This bracket is the upright part of a small swinging arm: it hangs from one servo and holds another. 100 a year.

Datum: the upper servo's upright axis at its horn's lower face; x along the arm, z up. The horn is 19 mm across, with four 2.6 mm holes at (±5, ±5). An M3 screw goes up through its centre after the bracket is on.

The lower servo's shaft points along +x at z -55.5. Its ears seat on a plane at x 14. The body, 40.4 × 20 mm, passes back through that plane and reaches from z -65.6 up to -25.2. Its 2.9 mm screws are at z -70.2 and -20.7, y ±5. Its lead leaves at the lower end, and has to pass through with the body.

It carries a cup 88 mm out along x and 24 mm to one side. Either servo can stall at 1.8 N m. The arm swings 180° above a ring whose top is at z -79.5. A post on the ring stands 22 mm from the upper axis.

A blocked arm puts 1.8 N m of twist on the bracket. A flat plate would be cut almost in two by the servo's window, so I make a channel. Its front is 7.5 mm thick, which is the depth the ear screws need, and two cheeks 3.2 mm thick run down beside the servo.

At the window only the cheeks are left, 23.8 mm apart. The twist puts 76 N on each. Over the 41 mm of the window that bends a cheek, 17 mm deep, with 1,550 N mm, about 10 MPa. PA12 stands several times that.

A blocked cup is worse. If the lower servo stalls as it sets the cup down, 24 mm from its shaft, the cup is pushed up with 75 N, 88 mm out. That bends the two cheeks together with up to 6,200 N mm, about 20 MPa. PA12 stands about twice that.

The top is a 7.5 mm block for the horn's four screws, with a 6.2 mm passage for the centre screw. The back is open, so the servo slides in from the front and a key reaches the centre screw from below. A notch under the window lets the lead through.

The front two horn screws alone would be too few for a blocked cup. They sit only 4.5 mm behind the horn's front edge, over which the 75 N pries, so each would be pulled with about 650 N. That is 18 MPa of shear round its thread, and PA12 stands only 25 or so. So the block has four 1.75 mm holes, for screws through all of the horn's holes. The rear two sit 14.5 mm behind that edge, and the pull falls to about 200 N a screw, or under 6 MPa.

The lower end is at z -75.2, 4 mm above the ring. The front corners sweep 19.5 mm round the upper axis, and pass the post with over 2 mm to spare. Printed in one piece, it keeps the two axes square.

CAD program (OpenSCAD, mm):

```openscad
// Arm bracket. The arm points along +x; z 0 here lies 93.5 below the brief's datum.

$fn = 96;
eps = 0.01;

// pilots for screws that form their own thread
PILOT_2_2 = 1.75;
PILOT_2_9 = 2.3;
SERVO_L = 40.4;
SERVO_W = 20;
SERVO_NOSE = 10.1;
SERVO_EAR = 2.5;
SERVO_EARS = [-34.85, 14.65];
SERVO_EAR_PITCH = 10;
SERVO_HOLES = [for (x = SERVO_EARS, side = [-1, 1]) [x, side * SERVO_EAR_PITCH / 2]];
HORN_FACE = 17;
HORN_HOLE = 5;
HORN_SCREWS = [for (x = [-HORN_HOLE, HORN_HOLE], y = [-HORN_HOLE, HORN_HOLE]) [x, y]];  // the rear pair holds against a blocked cup
HORN_BLOCK = 7.5;
SHIELD_H = 105;
LID_T = 3;
TIP_Z = 38;
TIP_SERVO_R = 14;
SERVO_NOTCH = [4.5, 5];  // passes a servo's lead through its window
DOWN = [180, 0, 0];
LEFT = [0, -90, 0];

SERVO_MID = SERVO_NOSE - SERVO_L / 2;
ARM_TOP = SHIELD_H + LID_T + SERVO_EAR - HORN_FACE;
TIP_SCREWS = [for (p = SERVO_HOLES) [TIP_SERVO_R, p[1], TIP_Z - p[0]]];

low = TIP_Z - SERVO_EARS[1] - 5;
half = SERVO_W / 2 + 3.5;
nose = TIP_Z - SERVO_NOSE;
web = 7.5;
corner_r = 3;

function about(middle, size) = [middle - size / 2, middle + size / 2];

// A quarter circle around `c`, counterclockwise from angle `start`.
function quarter(c, r, start) =
    let (n = $fn / 4)
    [for (i = [0:n]) c + r * [cos(start + 90 * i / n), sin(start + 90 * i / n)]];

// A box between two values on each axis.
module block(x, y, z) {
    translate([x[0], y[0], z[0]])
        cube([x[1] - x[0], y[1] - y[0], z[1] - z[0]]);
}

// Holes that start at the points and run along `way`, open at both ends.
module holes(points, way, d, depth) {
    for (p = points)
        translate(p) rotate(way) translate([0, 0, -eps])
            cylinder(d = d, h = depth + 2 * eps);
}

// Side view, in (x, z).
module outline() {
    polygon(concat(
        quarter([TIP_SERVO_R - corner_r, low + corner_r], corner_r, -90),
        quarter([TIP_SERVO_R - corner_r, ARM_TOP - corner_r], corner_r, 0),
        quarter([-10 + corner_r, ARM_TOP - corner_r], corner_r, 90),
        [[-10, ARM_TOP - HORN_BLOCK], [-3, ARM_TOP - 14], [-3, low + 8], [4, low]]
    ));
}

module bracket() {
    difference() {
        rotate([90, 0, 0])
            linear_extrude(height = 2 * half, center = true)
                outline();

        // room behind the web, between the cheeks
        block([-20, TIP_SERVO_R - web], about(0, SERVO_W + 0.6), [low - eps, ARM_TOP - HORN_BLOCK]);

        // servo window and its notch
        block([0, TIP_SERVO_R + eps], about(0, SERVO_W + 0.6), about(TIP_Z - SERVO_MID, SERVO_L + 0.6));
        block([0, TIP_SERVO_R + eps], about(0, SERVO_NOTCH[1]), [nose - SERVO_NOTCH[0], nose]);

        holes(TIP_SCREWS, LEFT, PILOT_2_9, web);
        holes([[0, 0, ARM_TOP]], DOWN, 6.2, HORN_BLOCK);
        holes([for (p = HORN_SCREWS) [p[0], p[1], ARM_TOP]], DOWN, PILOT_2_2, HORN_BLOCK);
    }
}

bracket();
```
